The speed controller of a model flying boat is set into the deck, lid flush, with its cooling fins standing proud. It needs a hood that feeds air over the fins and sheds spray.

Datum: middle of the hood's front edge, on the flat deck; x forward.

- Controller lid: 48 x 24 mm, from x -3 to -51. The seam round it must be covered.
- Six fins, 3 mm high, 18 mm wide over all, from x -8 to -38; nothing may touch them.
- Air enters from ahead at up to 32 m/s; air and water must both get out again.
- The hood must come off for access to the controller.
- Outdoors, wet, 5 to 35 °C.
- Quantity: 100 a year.

I make the hood half an ellipse that sinks from 10.5 mm high at the mouth to 3.5 mm at the tail, 54 mm long and 32 mm wide in front. It laps the controller's lid by 3 mm or more all round, so its 1 mm floor covers the seam and gives silicone a surface from which it can be peeled.

The floor is open for the fins, with 1 mm to spare at the sides and in front, and more aft. Over the aft corners of the outer fins the roof still clears by about 0.5 mm. Air and spray leave by the open tail and by two slots of 11 x 2.5 mm in the roof.

It is printed in PETG, standing on its mouth. The floor's opening ends in a 45° point aft, which is upward on the printer, so it closes without support.

The part in CadQuery (millimetres):

```python
"""Scoop."""

import cadquery as cq

SCOOP_L = 54
SCOOP_WALL = 1
SCOOP_MOUTH, SCOOP_TAIL = (16, 10.5), (15, 3.5)  # half width and height
SCOOP_SLOT, SCOOP_SLOT_X, SCOOP_SLOT_Y = (11, 2.5), -36, 4
DUCT_X, DUCT_W = (-7, -49), 20  # the controller's fins stand in the scoop here; air and spray leave by the slots and the open tail


def both_sides(half):
    return [*half, *((x, -y) for x, y in reversed(half) if y)]


def scoop_body(inset):
    """Half an ellipse that sinks toward the tail."""
    hood = (
        cq.Workplane("YZ")
        .ellipse(SCOOP_MOUTH[0] - inset, SCOOP_MOUTH[1] - inset)
        .workplane(offset=-SCOOP_L)
        .ellipse(SCOOP_TAIL[0] - inset, SCOOP_TAIL[1] - inset)
        .loft(ruled=True)
    )
    above = cq.Workplane("XY", origin=(0, 0, inset)).box(
        3 * SCOOP_L, 4 * SCOOP_MOUTH[0], 2 * SCOOP_MOUTH[1], centered=(True, True, False)
    )
    return hood.intersect(above)


outer, room = scoop_body(0), scoop_body(SCOOP_WALL)

# pointed aft, so that it prints without support
duct = (
    cq.Workplane("XY")
    .polyline(both_sides([(DUCT_X[0], DUCT_W / 2), (DUCT_X[1] + DUCT_W / 2, DUCT_W / 2), (DUCT_X[1], 0)]))
    .close()
    .extrude(SCOOP_WALL)
)
slots = (
    cq.Workplane("XY", origin=(0, 0, SCOOP_WALL))
    .pushPoints([(SCOOP_SLOT_X, SCOOP_SLOT_Y), (SCOOP_SLOT_X, -SCOOP_SLOT_Y)])
    .slot2D(*SCOOP_SLOT)
    .extrude(SCOOP_MOUTH[1])
)

result = outer.cut(room).cut(duct).cut(slots)
```
